At the left hip of a worn walking trainer, an angle sensor stands exposed over a pivot. Design its cover, which turns with the thigh bar. Datum: pivot axis, y up the bar, x to the rear, z outward.

The bar is 24 mm wide, hangs downward, and has its outer face at z = 32. Its hub is 28 mm in diameter up to z = 45, topped by a fixed bearing flange to z = 46.5; inside 19 mm diameter the shaft and its clip turn. The sensor board spans x = ±22 and y = -14 to 5.5, with screw heads up to z = 57.3. Its plug faces down at x = 0. A 2.6 mm lead arrives from the leg side, behind the bar, through a grommet for a 10 mm hole. The bar has 3.4 mm holes at (±7.5, -42).

A knuckle that doesn't turn with the bar fills the space below z = 17.5. Under the bar's two holes and beside the lead it ends within 38 mm of the axis, at any swing. People will lean on this cover, and the board must never feel it. Thirty a year, without a mould.

Leaning is the real load here, so the cover needs its own path into the metal, past the board. It is a PA12 shell with 2 mm walls, sintered and painted, 59 × 66.5 mm in plan. It starts at z = 22, 4.5 mm clear of the knuckle.

Above the board, a saddle fits round the hub with a 28.3 mm bore and rests on the bearing's fixed flange. A 22 mm bore through it clears the turning shaft and clip. Below the board, two webs stand on the bar, with a 13 mm gap for the plug. Saddle and webs each pass the board's edge by 1 mm, and the ceiling at z = 63 is more than 5 mm above the screw heads.

Two bosses take thread-forming screws from behind, through the bar, so none show outside. A small floor at the rear holds the grommet in a 10 mm hole at (21, -38). A round boss 27 mm across marks the pivot outside.

The model, in CadQuery:

```python
"""Left hip pod."""

import cadquery as cq

LEAD_IN = 0.3
PILOT, BOSS_D, WALL = 2.3, 7, 2  # printed covers take 2.9 mm thread-forming screws
GROMMET_HOLE = 10
BAR_W = 24
BAR_T = 8
BAR_Z = 24
POD_HALF, POD_Y, POD_Z, POD_ARCH, POD_BOSS = 29.5, (-50, 16.5), (22, 65), 8, (27, 3)
POD_SCREWS = [(-7.5, -42), (7.5, -42)]
POD_SADDLE, POD_SEAT, POD_FIT, POD_WEB = (15, 6.5, 36), 22, 0.3, (6.5, -17.5, -15)  # half width, inner edge, foot; the seat's bore; the play round the hub; half the webs' gap for the plug, from, to
HIP_FLANGE = (26.5, 1.5)
HUB_D = 28
HUB_TOP = 45


def bores(points, d, z0, z1):
    """Upright cylinders between two heights: holes or bosses."""
    return cq.Workplane("XY", origin=(0, 0, z0)).pushPoints(points).circle(d / 2).extrude(z1 - z0)


def block(x, y, z):
    """A box between two values on each axis."""
    size = [abs(v[1] - v[0]) for v in (x, y, z)]
    return cq.Workplane("XY").box(*size, centered=False).translate((min(x), min(y), min(z)))


def seat(d, z0, z1):
    """An upright bore for a spigot, with a lead-in at the foot."""
    r = d / 2
    return (
        cq.Workplane("XZ")
        .polyline([(0, z0), (r + LEAD_IN, z0), (r, z0 + LEAD_IN), (r, z1), (0, z1)])
        .close()
        .revolve(360, (0, 0, 0), (0, 1, 0))
    )


POD_LEAD = (-21, -38)


def make_hip_pod():
    """Only a cover. A saddle round the hub and a web on the bar stand on either side of the boss, and take a lean past the angle board."""
    def shell(inset, z0, z1):
        half, (y0, y1) = POD_HALF - inset, (POD_Y[0] + inset, POD_Y[1] - inset)
        return (
            cq.Workplane("XY", origin=(0, 0, z0))
            .moveTo(-half, y1 - POD_ARCH)
            .lineTo(-half, y0)
            .lineTo(half, y0)
            .lineTo(half, y1 - POD_ARCH)
            .threePointArc((0, y1), (-half, y1 - POD_ARCH))
            .close()
            .extrude(z1 - z0)
            .edges("|Z")
            .fillet(4 - inset)
        )

    (wide, edge, foot), (gap, *web), face, top = POD_SADDLE, POD_WEB, BAR_Z + BAR_T, POD_Z[1] - 1
    saddle = (
        block((-wide, wide), (edge, POD_Y[1]), (foot, top))
        .intersect(shell(WALL / 2, *POD_Z))
        .cut(seat(HUB_D + POD_FIT, foot, HUB_TOP + HIP_FLANGE[1]))
        .cut(bores([(0, 0)], POD_SEAT, foot, top))
    )
    part = (
        shell(0, *POD_Z)
        .faces(">Z").edges().fillet(2)
        .union(bores([(0, 0)], POD_BOSS[0], POD_Z[1] - 1, POD_Z[1] + POD_BOSS[1]))
        .faces(">Z").edges().fillet(1.2)
        .cut(shell(WALL, POD_Z[0] - 1, POD_Z[1] - WALL))
        .union(saddle)
    )
    for s, (x, y) in zip((-1, 1), POD_SCREWS):
        part = part.union(block((s * gap, s * (POD_HALF - 1)), web, (face, top)))
        part = part.union(block((x - WALL / 2, x + WALL / 2), (POD_Y[0] + 1, y), (face + 1, top)))
    return (
        part.union(bores(POD_SCREWS, BOSS_D, face, top))
        .cut(bores(POD_SCREWS, PILOT, BAR_Z, BAR_Z + BAR_T + 10))
        .cut(block((-BAR_W / 2 - 0.3, BAR_W / 2 + 0.3), (POD_Y[0] - 1, POD_Y[0] + 3), (0, BAR_Z + BAR_T + 0.3)))
        .union(block((1 - POD_HALF, -BAR_W / 2 - 1.5), (POD_Y[0] + 1.5, POD_LEAD[1] + 7), (POD_Z[0], POD_Z[0] + WALL)))
        .cut(bores([POD_LEAD], GROMMET_HOLE, POD_Z[0], POD_Z[0] + WALL))
    )


result = make_hip_pod().mirror("YZ")
```
